Inside each fork of a 2,000 kg pallet truck, a push rod swings a lever down through 51° and so lifts the fork on its rollers. Design the lever.

Datum: its pivot axis, 32 mm above the floor with forks down, and the fork's middle plane.

- Pivot: 25 mm pin in flanged bushes, whose thrust faces are 68.5 mm from the middle; shims of 0 to 1 mm a side.
- Rod eye: 30 mm thick, 18 mm radius, on a 25 mm pin 34 mm from the pivot, at about 100° to the arm. An M6 screw, 22 mm from that pin's axis toward the rollers, holds its keeper.
- Roller bogie: 20 mm pin at 150 mm. Its flanks reach 54.5 mm from the middle, its rollers to 55 mm from the pivot. Two 8 mm pegs stop its 40 mm deep plates when, against the lever, they have turned 9° nose down or 59° nose up from where they lie with forks down. 5 mm spring pins lock the bogie's pin and the pivot's.
- Room: 47 mm above the pivot, 53 within 52 mm of the middle; at least 10 mm off the floor.
- Rod 39 kN, bogie 8.6 kN; 1.54 times that off centre.
- 600 a year.

Two arms must straddle the bogie, two lugs must hold the rod's eye, and one hub must join them, all within about 70 mm of height. Welded from plate, the seams would sit at the hub, where the load turns. I cast it in one piece instead; 600 a year pay for a wax tool.

- **Arms:** 11.5 mm thick, 55.5 mm from the middle, so the bogie has 1 mm a side. At 55 mm from the pivot they are about 47 mm deep: 4.3 kN x 95 mm gives 97 MPa, 149 off centre.
- **Lugs:** 12 mm each, 32 mm apart. The hub is cut open between them for the eye.
- **Web:** ends 50 mm out, short of the rollers.

Peaks at the 3 mm fillets may reach an estimated 535 MPa, still to be tested. Hence 42CrMo4, quenched and tempered, with bores ground afterwards. The hub's ends are milled 135.5 mm apart, which leaves 0.25 mm of play a side with 0.5 mm shims.

CAD program (build123d, mm):

```python
"""Roller bracket."""

import functools
import math
from build123d import *

FORK_W = 180
FORK_T = 6
PIN_D = 25
LUG_T = 12
GAP = 32
KEEPER_R = 22
KEEPER_THREAD = 6
BUSH_FLANGE_T = 1.5
PIVOT, ARM_L, ROD_PIN_R, ROD_PIN_ANGLE = (680, 32), 150, 34, 103  # the pivot's distance from the truck's body and its height above the floor; the arm's length; the rod pin's distance from the pivot, and its angle from level with forks down
ROLLER_D = 82
AXLE_D = 20
BOGIE_H = 40
BOGIE_RANGE = (-9, 59)
PEG_D = 8
ARM_IN, ARM_T, BRACKET_R, BRACKET_NOSE, WEB_END, WEB_TOP, BRACKET_FILLET = 55.5, 11.5, 17.5, 24, 50, 6, 3  # the roller bracket is one steel casting, quenched and tempered
EYE_WAY, EYE_WAY_FILLET, BRACKET_PLAY = (45, 215), 2, 0.25  # between these angles its hub is open for the rod's eye; its play on each side
BRACKET_SHIM = 0.5  # 0 to 1 on each side, picked at assembly: it takes up what pressing and welding leave in the fork's width
PIVOT_PIN_HOLE = 44  # its spring pin lies between lug and arm, where the hub bears least
DOUBLER_T = 14
SPRING_PIN_D = 5
SPRING_PIN_L = 36
EYE_R = 18
ON_Z = (Align.CENTER, Align.CENTER, Align.MIN)
SIDES, LEAD_IN = (1, -1), 0.5


def sin(degrees):
    return math.sin(math.radians(degrees))


def cos(degrees):
    return math.cos(math.radians(degrees))


def polar(radius, degrees, centre=(0, 0)):
    return centre[0] + radius * cos(degrees), centre[1] + radius * sin(degrees)


def outline(corners):
    """A face through corners (x, y) or (x, y, radius)."""
    with BuildSketch(mode=Mode.PRIVATE) as sketch:
        with BuildLine():
            Polyline(*[c[:2] for c in corners], close=True)
        make_face()
        for c in corners:
            if len(c) > 2 and c[2]:
                fillet(sketch.vertices().sort_by_distance((c[0], c[1], 0))[0], c[2])
    face = sketch.sketch.face()
    return face if face.normal_at().Z > 0 else -face


def bore(d, length):
    """The room of a finished bore from z = 0 up, with a lead-in at both ends."""
    r = d / 2
    return turned([(0, 0), (r + LEAD_IN, 0), (r, LEAD_IN), (r, length - LEAD_IN), (r + LEAD_IN, length), (0, length)])


def turned(corners):
    """A round piece from its half section (radius, z)."""
    with BuildPart() as part:
        with BuildSketch(Plane.XZ):
            add(outline(corners))
        revolve(axis=Axis.Z)
    return part.part


ARM_SLOPE = math.degrees(math.asin((ROLLER_D / 2 - PIVOT[1]) / ARM_L))
PEG_R, PEG_ANGLE = (BOGIE_H + PEG_D) / 2 / cos((BOGIE_RANGE[1] - BOGIE_RANGE[0]) / 2), 90 + sum(BOGIE_RANGE) / 2
BRACKET_END = FORK_W / 2 - FORK_T - DOUBLER_T - BUSH_FLANGE_T - BRACKET_SHIM - BRACKET_PLAY
BRACKET_PIN, BRACKET_PEG = polar(ROD_PIN_R, ROD_PIN_ANGLE - ARM_SLOPE), polar(PEG_R, PEG_ANGLE - ARM_SLOPE, (ARM_L, 0))


def eye_way():
    """The room of the rod's eye and neck between the bracket's lugs."""
    right, left = [polar(ROD_PIN_R, angle) for angle in EYE_WAY]
    with BuildPart(mode=Mode.PRIVATE) as way:
        extrude(outline([(0, 0), right, (right[0], 2 * ROD_PIN_R), (left[0], 2 * ROD_PIN_R), left]), GAP / 2, both=True)
        fillet(way.edges().filter_by(Axis.Z, reverse=True), EYE_WAY_FILLET)
    return way.part


@functools.cache
def bracket_casting(stock=0):
    """The roller bracket without its holes. The origin is its pivot in the fork's middle, and X runs along its arms."""
    (x, y), r, nose, outer = BRACKET_PIN, BRACKET_R, BRACKET_NOSE, ARM_IN + ARM_T
    heel, brow, web_end = (-nose, -r, r - 0.5), (-nose, r, r - 0.5), (WEB_END, -r, 6)
    web = outline([heel, web_end, (WEB_END, WEB_TOP, 6), (6, r, r), brow])
    lug = outline([heel, web_end, (WEB_END, WEB_TOP + 8, 10), (x + 22, y + EYE_R, EYE_R), (-nose, y + EYE_R, EYE_R)])
    arm = outline([heel, (ARM_L + 20, -r, r - 0.5), (ARM_L + 20, 12, 18), (ARM_L - 4, 36, 12), (55, 30, 60), (12, r, 30), brow])
    with BuildPart(mode=Mode.PRIVATE) as half:
        extrude(web, outer)
        for inner, thick in ((GAP / 2, LUG_T), (ARM_IN, ARM_T)):
            with Locations((0, 0, inner)):
                Box(3 * ARM_L, ARM_L, thick, align=ON_Z)
        fillet([e for z in (GAP / 2, GAP / 2 + LUG_T, ARM_IN) for e in half.edges().filter_by_position(Axis.Z, z - 0.01, z + 0.01) if abs((e @ 0.5).X) < ARM_L and abs((e @ 0.5).Y) < 2 * r], BRACKET_FILLET)
        add(extrude(lug, (GAP / 2 + LUG_T + ARM_IN) / 2, mode=Mode.PRIVATE) + extrude(Pos(0, 0, outer) * arm, (GAP / 2 + LUG_T + ARM_IN) / 2 - outer, mode=Mode.PRIVATE), mode=Mode.INTERSECT)
        Cylinder(r - 0.5, BRACKET_END + stock, align=ON_Z)
        add(eye_way(), mode=Mode.SUBTRACT)
        mirror(about=Plane.XY)
    return half.part


LINK_GRIP = GAP + 2 * LUG_T
BOGIE_PIN_HOLE = ARM_IN + ARM_T / 2
BRACKET_CROSS_HOLES = [(0, PIVOT_PIN_HOLE), (ARM_L, BOGIE_PIN_HOLE)]

outer, (x, y) = ARM_IN + ARM_T, BRACKET_PIN
with BuildPart() as bracket:
    add(bracket_casting())
    for at, d, half in (((0, 0), PIN_D, BRACKET_END), (BRACKET_PIN, PIN_D, LINK_GRIP / 2), ((ARM_L, 0), AXLE_D, outer)):
        add(Pos(*at, -half) * bore(d, 2 * half), mode=Mode.SUBTRACT)
    for at, d in ((BRACKET_PEG, PEG_D), ((x + KEEPER_R, y), KEEPER_THREAD)):
        with Locations(at):
            Cylinder(d / 2, 2 * outer, mode=Mode.SUBTRACT)
    with Locations(*[Pos(along, 0, side * z) * Rot(90, 0, 0) for along, z in BRACKET_CROSS_HOLES for side in SIDES]):
        Cylinder(SPRING_PIN_D / 2, 2 * SPRING_PIN_L, mode=Mode.SUBTRACT)

result = bracket.part
```
